- This tube stands still on the axis of a rotary stage and brings vacuum up to the part that turns.
- Datum: the shoulder at the bottom of an 8 mm H7 bore in a fixed cap. The bore is 8.5 mm deep, and the tube is fixed there.
- A PTFE lip seal for an 8 mm shaft turns on the tube, without grease. Its lip touches from 54.5 to 55.5 mm above the datum, and its housing ends at 58 mm. The seal is pushed on over the tube's free end.
- Metal with a 5 mm hole on the axis lies at 60 mm. Between cap and seal the tube passes through a turning 9 mm bore.
- Up to 60 rpm; -75 kPa; 20 l/min through a passage of at least 2.5 mm.
- Clean room, so little wear dust.
- Quantity: 60 a year.

The lip runs dry on this tube, so its surface decides how long the seal lasts and how much dust it makes. I take 420 stainless, turned, hardened to 52 HRC and ground to Ra 0.2. At 60 rpm the lip slides at π x 8 mm/s = 0.025 m/s, so heat is no concern.

The outside is 7.97 mm: a close fit in the cap's bore, and 0.5 mm clear of the turning bore all round. The length is 58 mm, level with the end of the seal's housing and 2 mm short of the metal above.

Each end tapers by 0.5 mm in radius over 1.5 mm. That guides the lip on without cutting it, and the taper starts at 56.5 mm, beyond the lip's track. With both ends alike, the tube cannot go in the wrong way round.

The 4 mm bore leaves a 2 mm wall and is drilled from both ends.

The model, in FreeCAD:

```python
"""Union tube."""

import FreeCAD as App
import Part
from FreeCAD import Vector

FIT = 0.03
LEAD_IN = 0.5
POROUS_PROUD = 1
HUB_H = 38.5
RING_T = 9
RING_GAP = 1
BEARING_H = 13
TABLE_SEAT = 7.5
SHAFT_NOSE = -20
UNION_D = 8
UNION_BORE = 4
UNION_LEAD = 1.5
CAP_T = 3
CAP_ROOF = 5
HOUSING_H = 22.5
CHUCK_Z = POROUS_PROUD
RING_Z = CHUCK_Z + HUB_H + RING_GAP
TABLE_Z = RING_Z + RING_T
NOSE_Z = TABLE_Z + SHAFT_NOSE
BEARING_Z = TABLE_Z + TABLE_SEAT
HOUSING_Z = BEARING_Z + BEARING_H
CAP_Z = HOUSING_Z + HOUSING_H - CAP_T
TUBE_L = CAP_Z + CAP_T - CAP_ROOF - NOSE_Z
TUBE_TURNED = ([((UNION_D - FIT) / 2 - inset, z) for inset, z in ((LEAD_IN, 0), (0, UNION_LEAD), (0, TUBE_L - UNION_LEAD), (LEAD_IN, TUBE_L))],
               [(UNION_BORE / 2, 0), (UNION_BORE / 2, TUBE_L)])


def section(outside, bore):
    points = [Vector(r, 0, z) for r, z in outside + bore[::-1]]
    return Part.Face(Part.makePolygon(points + points[:1]))


tube = section(*TUBE_TURNED).revolve(Vector(0, 0, 0), Vector(0, 0, 1), 360)

result = tube
Part.show(result)
```
